- Three live lower jaws of a hand-operated fuse switch need a cover that a 12 mm test finger cannot pass but the fuse blades can.
- Datum: fuses' middle, Y down; Z forward from the busbars; poles at X 0, ±81.
- Jaws: Y 46 to 79, up to Z 70.
- Fuses swing about Y 110, Z 63. Bodies reach Y 38. Blades, 6 mm thick, Z 38 to 70, reach Y 75 and may arrive 6 mm off centre.
- Base: side walls 244 mm apart, with a 7 mm hole in each at Y 51, Z 34; floor at Z 16.5. Partitions at X ±40.5 carry the guard at Z 73. Hinge walls at X ±111 to ±114, up to Z 92, run from Y 86 down.
- Terminal nuts at Y 105 are tightened from the front with a socket up to 27 mm wide.
- A cover's shelf meets the guard at Y 91.3, Z 73.3 to 75.8.
- The carrier's arms pass the guard's face at X ±114 to ±119, from Y 80 down.
- Quantity: 20,000 a year.

The blades decide the shape. They may come in 6 mm off centre, so ridges beside each slot slope from its edge out to 9 mm from the middle: half a blade, 3 mm, plus the 6 mm. The slots are 7.6 mm wide. They run to Y 80, since the blade's end drops 35 − √(35² − 12.5²) = 2.3 mm by the time it passes the guard's face.

The longest bodies swing down past the skirts too. From Z 63 to the face they drop 72 − √(72² − 12.5²) = 1.1 mm, so the skirt leans back 1.2 mm there. Its straight part just touches such a body, so that swing must be tried.

The plate ends at Y 91, clear of the socket, and its corners are cut away for the arms and hinge walls. The side walls stand 245 mm apart at this height, so each cut leaves an opening 245/2 − 110 = 12.5 mm wide. If the cuts started at Y 70, it would be 86 − 70 = 16 mm long, and with the carrier open a 12 mm finger would pass there to live copper. So they start at Y 78. The arms keep 2 mm of room, and the hinge wall's corner lies 86 − 78 = 8 mm from the plate's edge and 122.5 − 114 = 8.5 mm from the side wall. Between them passes nothing thicker than 2 × √(8² + 8.5²)/(1 + √2) = 9.7 mm, or about 10 mm with the walls' draft. A rib 12.5 mm high stiffens the free edge. Two legs snap into the side walls. PA6-GF30 V0 insulates and resists flame, and moulding lets the ridges be hollow, with walls of about 2.5 mm.

The part in build123d (millimetres):

```python
"""Lower touch guard."""

from functools import cache
from math import radians, tan
from build123d import *

HALF = 124.7
WALL = 2.5
DRAFT = 0.5
ROOT = 1
MID, PITCH = 138, 81
POLES, BARRIERS, SIDES = (-PITCH, 0, PITCH), (-PITCH / 2, PITCH / 2), (-1, 1)
FUSE_LENGTH = 150
BLADE_Z = 38
SKIRTS, SKIRT_T = (38, 43), 3
BLADE_SLOT = 7.6
SLOT_Z = BLADE_Z - 2
FLOOR_Z = 14
RIM_Z = 92
GUARD_Z = 73
SIDE_T = 2.7
HINGE_Z = 63
SEAT_X = (111, 114)
GUARD_X = HALF - SIDE_T - 0.2
GUARD_LATCHES, LATCH_HOLE, LEAN_Z = ((51, 34), (82, 46)), 7, HINGE_Z
SNAP_PLAY = 0.25
SHELF_Y = 47
CUT = Mode.SUBTRACT


def span(x0, x1, y0, y1, mode=Mode.ADD):
    """A rectangle between its edges."""
    with Locations(((x0 + x1) / 2, (y0 + y1) / 2)):
        Rectangle(abs(x1 - x0), abs(y1 - y0), mode=mode)


def prism(outline, z0, z1, mode=Mode.ADD, draft=DRAFT):
    """Extrudes an outline from z0 to z1, narrowing by the draft."""
    with BuildPart() as feature:
        extrude(outline, abs(z1 - z0), taper=draft)
    add((feature.part if z1 > z0 else feature.part.mirror(Plane.XY)).translate((0, 0, z0)), mode=mode)


def pad(x0, x1, y0, y1, z0, z1, mode=Mode.ADD, draft=DRAFT):
    """A rectangular rib or pocket."""
    with BuildSketch() as outline:
        span(x0, x1, y0, y1)
    prism(outline.sketch, z0, z1, mode, draft)


def rail(plane, corners, width, mode=Mode.ADD):
    """A section on a plane, extruded to both sides."""
    with BuildPart() as feature:
        with BuildSketch(plane):
            with BuildLine():
                Polyline(*corners, close=True)
            make_face()
        extrude(amount=width / 2, both=True)
    add(feature.part, mode=mode)


def inside_corners(part):
    """The edges at which two faces meet in a sharp inside corner."""
    seen, corners = {}, ShapeList()
    for face in part.faces():
        for edge in face.edges():
            normal = face.normal_at(edge @ 0.5)
            if normal.cross(seen.setdefault(edge, normal)).dot(edge % 0.5) < -0.5:
                corners.append(edge)
    return corners


def wall_x(z):
    """The inner face of the base's side wall."""
    return HALF - SIDE_T + (z - FLOOR_Z - WALL) * tan(radians(DRAFT))


def barb(plane, x, reach, catch, way, width):
    """A snap's tooth on the face at x, with its ramp toward way."""
    rail(plane, [(x - 1, catch), (reach, catch), (reach, catch + way * 0.6), (x, catch + way * 3), (x - 1, catch + way * 3)], width)


def blade_slot(skirt, end):
    """Narrows toward the floor and ends just behind the blade."""
    with BuildPart() as slot:
        pad(-BLADE_SLOT / 2, BLADE_SLOT / 2, skirt - 1, end, GUARD_Z + WALL, SLOT_Z)
    return slot.part


def touch_guard(skirt, length, slot_end, latches):
    # Plate and skirts over three jaws, with Y outward from the fuses' middle
    with BuildPart() as guard:
        pad(-GUARD_X, GUARD_X, skirt, length, GUARD_Z, GUARD_Z + WALL, draft=0)
        with Locations([(x, 0) for x in POLES]):
            pad(-37.5, 37.5, skirt, skirt + SKIRT_T, GUARD_Z, FLOOR_Z + WALL + 0.5)
            add(blade_slot(skirt, slot_end), mode=CUT)
        with Locations([(x, 0) for x in BARRIERS]):
            pad(-1.1, 1.1, skirt, length, GUARD_Z + WALL, RIM_Z)
        for y, z in latches:
            catch = z + LATCH_HOLE / 2 - SNAP_PLAY + 0.05
            with BuildPart(mode=Mode.PRIVATE) as tooth:  # its back follows the round latch hole
                barb(Plane.XZ, GUARD_X, wall_x(z) + 0.8, catch, -1, 5.6)
                with Locations((0, 0, z)):
                    Cylinder(LATCH_HOLE / 2 - SNAP_PLAY, 2 * HALF, rotation=(0, 90, 0), mode=Mode.INTERSECT)
            with Locations(Pos(0, y), Pos(0, y) * Rot(Z=180)):
                rail(Plane.XZ, [(GUARD_X - 3.4, GUARD_Z), (GUARD_X, GUARD_Z), (GUARD_X, catch - 3), (GUARD_X - 2.4, catch - 3)], 5.6)
                add(tooth.part)
    return guard.part


def funnels(w):
    """Ridges beside the lower slots that lead in a blade up to 6 off centre, set in by w."""
    face, middle, length = GUARD_Z + WALL, 66, 36
    section = [(BLADE_SLOT / 2 + w, face - w), (BLADE_SLOT / 2 + 0.05 + w, face + 2 - w / 4), (9 + 0.6 * w, face + 13 - w), (14.8 - w, face + 13 - w), (15 - w, face - w)]
    with BuildPart() as ridges:
        with Locations([Pos(x, middle) * Rot(Z=turn) for x in POLES for turn in (0, 180)]):
            rail(Plane.XZ, section, length)
        pad(-HALF, HALF, middle - length / 2 + w, middle + length / 2 - w, GUARD_Z, RIM_Z, Mode.INTERSECT)
        if w:
            fillet([e for e in ridges.edges() if e.center().Z > GUARD_Z + 1], ROOT)
    return ridges.part


@cache
def make_lower_touch_guard():  # ends above the terminal bolts, so that a socket reaches them
    near, end, face = SKIRTS[0], MID - SHELF_Y, GUARD_Z + WALL
    with BuildPart() as guard:
        add(touch_guard(near, end, FUSE_LENGTH / 2 + 5, GUARD_LATCHES[:1]))
        pad(-105, 105, end - 2.2, end, face, RIM_Z - 4)
        add(funnels(0))
        fillet([e for e in inside_corners(guard.part) if e.center().Z > GUARD_Z - 1 and e.length > 5], ROOT)
        add(funnels(WALL), mode=CUT)
        for x in POLES:  # the skirt leans away where the largest body swings past it
            rail(Plane.YZ.offset(x), [(near - 1, LEAN_Z), (near, LEAN_Z), (near + 1.2, face), (near - 1, face)], 76, CUT)
        for s in SIDES:  # room for the carrier's arms, too short for a finger to pass above the hinge walls
            pad(s * (SEAT_X[0] - 1), s * HALF, 78, end, GUARD_Z, face, CUT, 0)
    return guard.part


result = make_lower_touch_guard()
```
